- Front strip of the base frame under a chest-like bureau. It carries the front of the case, passes the weight to two feet and finishes the bottom edge to the eye.
- Datum: outer face y = 0 (back is +), underside z = 0, x from the left end. The finished base is 1200 mm wide.
- Case: 1160 mm wide, front at y = 20, underside at z = 32. Its solid bottom rail is 25 mm deep and can be drilled to suit.
- Side strips of the same section meet it at both corners, in full view.
- Feet: boards 36 mm thick from y = 1, reaching 217 mm in from each end. Their tops have 8 mm dowel holes at 71 and 131 mm from each end, y = 19.
- The lowest drawer front needs everything above z = 65 clear.
- Load: about 1400 N in all when the bureau is on the point of tipping forward.
- Heated rooms; 40 a year.

The strip is both a beam and a visible moulding, so it is solid walnut, planed, routed to one profile and varnished.

The section is 60 mm deep. The case stands on a seat 32 mm high, and a lip in front rises 10 mm higher to hide the joint, with 0.5 mm of play to the case. The face has a 20 mm plain band, a 3 mm step and a quarter-round of 12 mm radius.

Both ends are mitred so that no end grain shows and the profile runs round the corner. A mitre glues poorly by itself, so each has two 8 mm dowels. The foot dowels go 16 mm up, which is half the height under the seat.

Three countersunk holes, at the middle and 300 mm to either side, take 4 x 60 screws from below. They lie 12 mm behind the case front, near the middle of the 25 mm rail, and leave 28 mm of screw in it.

The model, in CadQuery:

```python
"""Front moulding."""

import cadquery as cq

WIDTH = 1200
PLAY = 0.5
DOWEL_D = 8
DOWEL_BORE = 16
PLINTH = 20  # stands out before and beside the case
MOULD_W, MOULD_H, BAND_H, BAND_STEP, OVOLO = 60, 42, 20, 3, 12
SEAT_H = 32  # floor of the rebate that the case stands in
FOOT_T = 36
FOOT_IN = 1
FOOT_DOWELS = (70, 130)  # from the foot's outer end, which lies FOOT_IN inside the strip's
BASE_MITRE_DOWELS = [(26, 16), (44, 16)]
BASE_SCREW, BASE_SCREW_IN, BASE_SCREW_X = (4, 60), 12, (-300, 0, 300)

strip = (
    cq.Workplane("YZ")
    .moveTo(0, 0)
    .lineTo(MOULD_W, 0)
    .lineTo(MOULD_W, SEAT_H)
    .lineTo(PLINTH - PLAY, SEAT_H)
    .lineTo(PLINTH - PLAY, MOULD_H)
    .lineTo(BAND_STEP + OVOLO, MOULD_H)
    .tangentArcPoint((BAND_STEP, MOULD_H - OVOLO), relative=False)
    .lineTo(BAND_STEP, BAND_H)
    .lineTo(0, BAND_H)
    .close()
    .extrude(WIDTH)
)

# both ends mitred to 45 degrees
plan = (
    cq.Workplane("XY")
    .polyline([(0, 0), (WIDTH, 0), (WIDTH - MOULD_W, MOULD_W), (MOULD_W, MOULD_W)])
    .close()
    .extrude(MOULD_H)
)
strip = strip.intersect(plan)

# dowel bores for the feet
foot_x = [way * (WIDTH / 2 - FOOT_IN - s) for s in FOOT_DOWELS for way in (-1, 1)]
strip = (
    strip.faces("<Z")
    .workplane(origin=(WIDTH / 2, FOOT_IN + FOOT_T / 2, 0))
    .pushPoints([(x, 0) for x in foot_x])
    .hole(DOWEL_D, DOWEL_BORE)
)

# dowel bores square to the mitres
for end, way in ((0, 1), (WIDTH, -1)):
    for inset, z in BASE_MITRE_DOWELS:
        strip = strip.cut(
            cq.Solid.makeCylinder(
                DOWEL_D / 2,
                DOWEL_BORE,
                cq.Vector(end + way * inset, inset, z),
                cq.Vector(way, -1, 0),
            )
        )

# countersunk clearance holes for the wood screws
strip = (
    strip.faces("<Z")
    .workplane(origin=(WIDTH / 2, PLINTH + BASE_SCREW_IN, 0))
    .pushPoints([(x, 0) for x in BASE_SCREW_X])
    .cskHole(BASE_SCREW[0] + 0.5, 2 * BASE_SCREW[0], 90)
)

result = strip
```
